A tow vehicle has a window in each 6.35 mm steel side wall that must be closed from inside. On the left wall the same piece carries the main circuit breaker. Sizes are from the window's centre, positive toward the tail and up.

- Window: 104 × 64 mm.
- Wall holes for M4 screws at −60, ±25.
- Left wall only: an 18 × 52 mm slot centred at +99, +1. The breaker's 14 × 30 mm rocker stands in it, with M3 fixing holes 21 mm above and below its centre.
- The rocker stands 7.6 mm above the breaker's mounting face and must stay below the wall's outer face.
- A cross plate passes 6 mm inside the wall.
- Load: a finger on the rocker. Indoor use.
- One piece should serve both walls; 400 a year.

One flat plate can do both jobs, because the right wall has no slot and simply covers the unused breaker opening.

It is laser cut from 2.28 mm S235 and welded into the frame. With the 6.35 mm wall, that thickness puts the rocker 1 mm below the outer face; 1 mm sheet would let it stand proud. It also stays well inside the 6 mm at the cross plate.

The plate is 184 × 82 mm. It laps the window by 9 mm above and below and by 16 mm at the front, and runs on to the rear past the breaker. The rocker's opening is 15 × 31 mm, half a millimetre clear all round, with 3.4 mm holes for the breaker's screws.

At the front, two 5.4 mm holes take pressed-in M4 nuts, since the sheet is too thin to tap. Screws through the wall set the plate in place, and stitch welds then hold it.

The part in build123d (millimetres):

```python
"""Window blank. Closes the side wall's window from inside, set by two screws and stitched on; the left one carries the main breaker.

Drawn in the vehicle's coordinates: the window's centre is at x = 1096, z = 75, and the face that meets the left wall is at y = 0."""

from build123d import *

COVER = 2.28
CLEAR = {3: 3.4, 4: 4.5, 5: 5.5, 6: 6.6, 8: 9}
CLINCH_HOLE = {4: 5.4, 5: 6.4, 6: 8.7}  # sheet that is thinner than its screw takes a clinch nut


def both(x, y):
    """Two places, y below and y above the middle, lower one first."""
    return [(x, -y), (x, y)]


def about(at, holes):
    return [(at[0] + x, at[1] + y) for x, y in holes]


WINDOW = (1096, 75)
BLANK_SCREWS = about((1036, WINDOW[1]), both(0, 25))
SLOT = (1195, 76)
ROCKER = (14, 30)
ROCKER_HOLES = both(0, 21)
BLANK_X0, BLANK_X1, BLANK_Z0, BLANK_Z1 = 1028, 1212, 34, 116

with BuildPart() as blank:
    with BuildSketch(Plane.XZ):
        with Locations(((BLANK_X0 + BLANK_X1) / 2, (BLANK_Z0 + BLANK_Z1) / 2)):
            RectangleRounded(BLANK_X1 - BLANK_X0, BLANK_Z1 - BLANK_Z0, 3)
        with Locations(SLOT):
            RectangleRounded(ROCKER[0] + 1, ROCKER[1] + 1, 1, mode=Mode.SUBTRACT)
        for places, diameter in ((about(SLOT, ROCKER_HOLES), CLEAR[3]), (BLANK_SCREWS, CLINCH_HOLE[4])):
            with Locations(*places):
                Circle(diameter / 2, mode=Mode.SUBTRACT)
    extrude(amount=-COVER)

result = blank.part
```
